- One sheet of the turning core in an eight-pole servo motor; 228,000 a year.
- Shaft: knurled, 17.09 mm across. The core must pass 5 Nm to it by grip alone.
- Magnets: eight arcs round the core, 39° each on a 45° pitch, inner radius 14.03 mm, outer 16.67. They are glued on and must be placed evenly without a gauge. A band round them holds them at 6,300 rpm.
- Core length 38 mm, in two equal halves that stand 7.5° apart.
- Half of each pole's field turns sideways through the core: 4.8 mT·m, that is 4.8 T over a 1 mm width. It hardly changes as the rotor turns.
- The rotor is balanced afterwards, so rim and bore should run true.

The field in this core is nearly steady, so thin low-loss sheet would bring little. I take M400-50A at 0.5 mm, and 76 sheets make 38 mm.

The rim is 28 mm across, which leaves 0.03 mm for glue under the magnets. The bore is 17 mm and grips the knurl by 0.09 mm. Between them stands a 5.5 mm ring: the field in it is 4.8 / 5.5 = 0.9 T, well below saturation.

Eight ribs, 1.2 mm wide and 0.6 mm high, stand between the magnets. The gap there is 1.47 mm at the rim, so each magnet has about 0.13 mm of play beside its rib. That places them evenly while the glue sets. The ribs are low because the band, not they, holds the magnets.

A compound die pierces and blanks in one stroke, so the bore and rim run true. Both halves use the same sheet, merely turned.

CAD program (build123d, mm):

```python
"""Rotor lamination."""

from build123d import *

POLES = 8
ROTOR_T = 0.5
CORE_OD, CORE_BORE, RIB_W, RIB_H = 28, 17, 1.2, 0.6

with BuildPart() as lamination:
    with BuildSketch():
        Circle(CORE_OD / 2)
        with PolarLocations(CORE_OD / 2, POLES, 180 / POLES):
            Rectangle(2 * RIB_H, RIB_W)
        Circle(CORE_BORE / 2, mode=Mode.SUBTRACT)
    extrude(amount=ROTOR_T)

result = lamination.part
```
